This part insulates the rear end of a wound servo stator, shapes its coils there and carries the board that joins them. 20,000 a year; up to 125 C; potted in epoxy afterwards.

Heights are from the core's rear face, angles from the middle of a tooth.
- Core: 46.5 mm bore, twelve teeth 6 mm wide between radii of 24.25 and 34.5 mm. The housing's bore is 75 mm.
- Slot liners: 0.5 mm thick, standing 2.3 mm out of the core.
- Coils: needle-wound round each tooth in five layers, which build up 4.7 mm over the end. The wire is up to 0.834 mm over its enamel. Its two ends rise at 35 mm radius, at 0 and 13 degrees from each tooth.
- Board: a ring 1.6 mm thick, 46 to 74.4 mm across, underside at 8 mm. Six 1.6 mm holes at 35.4 mm radius, at 21.5 degrees and every 60 on, are free for holding it.

Glass-filled PBT insulates, stands the heat and can be melted locally, so one moulding does all three jobs.

The base is 2.3 mm thick, level with the liners' ends, and its slot openings flare by 5 degrees to lead them in. Over each tooth stands a rounded crown 7 mm wide, the tooth plus two liner walls. It tops out at 3.3 mm, and with 4.7 mm of wire the coil stays within 8 mm. A cheek 0.9 mm thick keeps the turns out of the bore. The crowns are cored from below against sink marks.

The outer wall rises to 8 mm and supports the board. Its 0.85 mm notches hold the wire ends in place up to the board's holes. Six 1.4 mm pins pass through the board and are melted into 2.4 mm heads. Heads moulded on would be 0.8 mm too wide for the board's 1.6 mm holes, so the pins are moulded plain, 3.4 mm tall above the wall: 1.6 mm for the board and 1.8 mm to fill a head 0.6 mm high.

The rim is 73.6 mm across, and a flat sunk 0.7 mm keeps the gate's stub off the housing.

CAD program (CadQuery, mm):

```python
"""Rear insulator, drawn as moulded: the front insulator's shape, with notches that hold the coil ends right up to the connection board,
and plain pins that are melted over it."""

import cadquery as cq
from math import cos, radians, sin, sqrt, tan

FRAME = 80
CORE_DRAFT = 3
MOULD_DRAFT = 1
SLOTS = 12
STATOR_BORE = 46.5
TOOTH_W, TIP_BACK, TOOTH_ROOT, SLOT_FLOOR, SLOT_OPENING, SLOT_R, TIP_R = 6, STATOR_BORE / 2 + 1, 34.5, 34.6, 2.8, 0.6, 0.35
WIRE_PITCH = 0.84
HEAD_PITCH = 0.94
LAYER_ROWS = ((9, 0), (0, 9.5), (9.5, 1), (4, 9), (9, 8.5))  # each layer's first and last row, counted from the tooth's tip
CORNER_STEP = WIRE_PITCH / 4
LEAD_AT, LEAD_ANGLES, LEAD_R, LEAD_NOTCH_W = 35, (0, 13), 0.9, 0.85  # start and finish
LINER_T = 0.5
LINER_OVER = 2.3
CROWN_R = 1
CROWN_W, CROWN_H = TOOTH_W + 2 * LINER_T, LINER_OVER + CROWN_R
INSULATOR_ID, INSULATOR_OD, WALL_ID, CHEEK_T, CHEEK_W, CHEEK_H, LINER_LEAD_IN = 46.6, 73.6, 68.6, 0.9, 9.6, 5.2, 5
PIN_AT = 35.4
PIN_COUNT = 6
PIN_D = 1.4
PIN_HEAD_D = 2.4
PIN_HEAD_H = 0.6
PIN_MELT = round(PIN_HEAD_H * (PIN_HEAD_D / PIN_D) ** 2, 1)  # the length of plain pin that fills a head
GATE_FLAT, GATE_ANGLE = 0.7, (LEAD_ANGLES[1] - 360 / SLOTS) / 2  # keeps the gate's vestige off the housing's bore, between two coil ends
END_TURN_H = CROWN_H + len(LAYER_ROWS) * HEAD_PITCH
BOARD_T = 1.6


def turned(point, angle):
    x, y, a = *point, radians(angle)
    return x * cos(a) - y * sin(a), x * sin(a) + y * cos(a)


def polar(radius, angle):
    return turned((radius, 0), angle)


def lean(height, draft):
    return height * tan(radians(draft))


def profile(corners):
    """A closed outline through (x, y) or (x, y, corner radius)."""
    points = [c[:2] for c in corners]
    sketch = cq.Sketch().polygon([*points, points[0]])
    for x, y, radius in (c for c in corners if len(c) == 3):
        sketch = sketch.reset().vertices(cq.selectors.NearestToPointSelector((x, y, 0))).fillet(radius)
    return sketch.reset()


def slot_wall(inset, opening):
    """One slot about the x axis: from its opening, behind one tooth's tip, round the floor and back behind the next."""
    half, side, radius = 180 / SLOTS, TOOTH_W / 2 + inset, SLOT_R - inset
    floor_x, floor_y = polar(SLOT_FLOOR, half)
    fall = (TOOTH_ROOT - floor_x) / (floor_y - TOOTH_W / 2)
    root = TOOTH_ROOT - inset * (fall + sqrt(1 + fall ** 2))
    middle = (root + fall * side) / (cos(radians(half)) + fall * sin(radians(half)))
    neck = (TIP_BACK + inset - opening / 2 * sin(radians(half))) / cos(radians(half))
    flank = [(neck, -opening / 2), *[(*turned((x, side), -half), radius) for x in (TIP_BACK + inset, root)]]
    return [*flank, (middle, 0, radius), *[(x, -y, *rest) for x, y, *rest in flank[::-1]]]


def slot_outline(spread=0):
    """The slot as punched, with its way in from the bore, widened by the spread on every side."""
    (first, *wall, last), mouth = slot_wall(-spread, SLOT_OPENING + 2 * spread), STATOR_BORE / 2 - 1 - spread
    return [(mouth, first[1]), (*first, TIP_R - spread), *wall, (*last, TIP_R - spread), (mouth, last[1])]


def per_slot(feature, angle=0):
    """The feature repeated about the z axis, once for each slot."""
    return cq.Workplane("XY").polarArray(0, angle, 360, SLOTS).eachpoint(lambda loc: feature.val().moved(loc))


def lead_notch():
    spread = lean(END_TURN_H, MOULD_DRAFT / 2)
    return (
        cq.Workplane("XY", origin=(LEAD_AT - LEAD_R, 0, CROWN_H))
        .slot2D(2 * LEAD_R + LEAD_NOTCH_W, LEAD_NOTCH_W)
        .workplane(offset=END_TURN_H)
        .slot2D(2 * LEAD_R + LEAD_NOTCH_W + 2 * spread, LEAD_NOTCH_W + 2 * spread)
        .loft(ruled=True)
    )


def make_front_insulator():
    """A ring that covers the core's end and takes the liners' cuffs; each tooth has a crown between its cheek and the outer wall."""
    length, slope, cheek = TOOTH_ROOT - TIP_BACK, lean(END_TURN_H - LINER_OVER, MOULD_DRAFT), TIP_BACK + LINER_T - CORNER_STEP
    tooth = (
        cq.Workplane("XY", origin=(cheek, 0, LINER_OVER))
        .box(length, CROWN_W, CROWN_H - LINER_OVER, centered=(False, True, False))
        .edges("|X and >Z")
        .fillet(0.9 * CROWN_R)
        .union(
            cq.Workplane("XY", origin=(cheek - CHEEK_T, 0, LINER_OVER))
            .box(CHEEK_T, CHEEK_W, CHEEK_H - LINER_OVER, centered=(False, True, False))
        )
    )
    ring = (
        cq.Workplane("XZ")
        .polyline([(INSULATOR_ID / 2, 0), (INSULATOR_OD / 2, 0), (INSULATOR_OD / 2, LINER_OVER), (INSULATOR_OD / 2 - slope, END_TURN_H),
                   (WALL_ID / 2 + slope, END_TURN_H), (WALL_ID / 2, LINER_OVER), (INSULATOR_ID / 2, LINER_OVER)])
        .close()
        .revolve(360, (0, 0, 0), (0, 1, 0))
    )
    slot = (
        cq.Workplane("XY")
        .placeSketch(
            profile(slot_outline(lean(LINER_OVER, LINER_LEAD_IN))),
            profile(slot_outline()).moved(cq.Location(cq.Vector(0, 0, LINER_OVER))),
        )
        .loft(ruled=True)
    )
    pocket = (
        cq.Workplane("XY", origin=(TIP_BACK + length / 2, 0, 0))
        .slot2D(length - 1, TOOTH_W / 2)
        .extrude(2 * CROWN_R, taper=CORE_DRAFT)
    )
    flat = INSULATOR_OD / 2 - GATE_FLAT
    gate = (
        cq.Workplane("XZ")
        .polyline([(flat, 0), (FRAME, 0), (FRAME, END_TURN_H), (flat - slope, END_TURN_H), (flat, LINER_OVER)])
        .close()
        .extrude(FRAME, both=True)
        .rotate((0, 0, 0), (0, 0, 1), GATE_ANGLE)
    )
    return ring.cut(per_slot(slot, 180 / SLOTS)).union(per_slot(tooth)).cut(per_slot(pocket)).cut(gate)


def pinned_insulator(pin_l):
    insulator = make_front_insulator()
    for angle in LEAD_ANGLES:
        insulator = insulator.cut(per_slot(lead_notch(), angle))
    pins = (
        cq.Workplane("XY", origin=(0, 0, END_TURN_H))
        .polarArray(PIN_AT, (LEAD_ANGLES[1] + 360 / SLOTS) / 2, 360, PIN_COUNT)
        .circle(PIN_D / 2)
        .extrude(pin_l)
    )
    return insulator.union(pins)


result = pinned_insulator(BOARD_T + PIN_MELT)
```
